Design the outer half of the clamp that holds a shoulder boom to the back plate of a worn lifting aid.

- The boom is a thin 22 mm tube. Its axis is the datum, and the inner half of the clamp ends 0.4 mm below it.
- Two M5 × 30 cap screws, with heads of 8.5 mm, stand 16 mm to each side. They run into nuts whose far ends lie 20 mm below the axis.
- At half of the places an M5 × 35 cap screw also goes through the middle of cap and tube, into a nut at the same depth.
- The boom pulls the cap away with up to 500 N.
- It faces outward on the wearer's back, so it should be low and have no sharp steps.
- Mass matters. 800 a year are needed.

The screws' lengths set the heights. Seats 8.4 mm above the axis let a 30 mm screw reach 21.6 mm below it, 1.6 mm past the nut. A top at 14 mm lets the 35 mm bolt reach 21 mm, again just through. So stock screws fit without washers.

Between the low ears a hump of 15 mm radius follows the tube. Cut flat at 14 mm, with the cut's corners rounded to 3.5 mm, it keeps 3 mm of metal over the tube and gives a flat 9.4 mm wide for the middle bolt's head. This saves mass against a plain block and leaves no high corners to either side of the tube. Along the tube, square outer edges on the end faces would stand 3 mm proud of the tube at the top, so these edges are rounded to 1 mm. That leaves the flat 13 mm long, enough for the middle bolt's 8.5 mm head.

The hump and its 3.5 mm fillets reach under the ear screws' heads, so each seat is spot-faced to 10 mm. The cap stops 0.4 mm above the axis. With the inner half, that leaves a 0.8 mm gap, and the screws grip the tube.

It is milled from 6061-T6 flat bar and anodised.

CAD program (CadQuery, mm):

```python
"""Clamp cap."""

import cadquery as cq

M5_CLEAR = 5.5
TUBE = 22
CLAMP_WIDTH, CLAMP_THICK, CLAMP_RISE, CLAMP_GAP, CLAMP_SCREW = 45, 15, 15, 0.8, 16  # the screws stand close to the tube, so that it stays round, and are tightened to 2 N m
CAP_EAR, CAP_HUMP, CAP_TOP, CAP_FILLET, SPOT_FACE = 8.4, 15, 14, 3.5, 10
CAP_EDGE, CAP_CORNER = 1, 1.2  # rounding of the end faces' outer edges; the ears' corners, a little wider, so that it runs on round them


def clamp_holes():
    return (
        cq.Workplane("XY", origin=(0, 0, -2 * CLAMP_RISE))
        .pushPoints([(-CLAMP_SCREW, 0), (0, 0), (CLAMP_SCREW, 0)])
        .circle(M5_CLEAR / 2)
        .extrude(4 * CLAMP_RISE)
    )


def cap_blank():
    envelope = cq.Workplane("XY", origin=(0, 0, CLAMP_GAP / 2)).box(
        CLAMP_WIDTH, CLAMP_THICK, CAP_TOP - CLAMP_GAP / 2, centered=(True, True, False)
    )
    cap = (
        cq.Workplane("XZ", origin=(0, CLAMP_THICK / 2, 0))
        .circle(CAP_HUMP)
        .extrude(CLAMP_THICK)
        .union(cq.Workplane("XY").box(CLAMP_WIDTH, CLAMP_THICK, 2 * CAP_EAR))
        .intersect(envelope, clean=True)
    )
    cap = cap.edges("|Y").filter(lambda e: abs(e.Center().x) < CAP_HUMP).fillet(CAP_FILLET)
    cap = cap.faces("<X or >X").edges("|Y").fillet(CAP_CORNER)
    # The bore is cut after the rounding, so that this runs right round each end face
    cap = cap.faces("<Y or >Y").edges().fillet(CAP_EDGE)
    return cap.cut(cq.Workplane("XZ").circle(TUBE / 2).extrude(CLAMP_THICK, both=True))


spot_faces = (
    cq.Workplane("XY", origin=(0, 0, CAP_EAR))
    .pushPoints([(-CLAMP_SCREW, 0), (CLAMP_SCREW, 0)])
    .circle(SPOT_FACE / 2)
    .extrude(CAP_TOP)
)

result = cap_blank().cut(spot_faces).cut(clamp_holes())
```
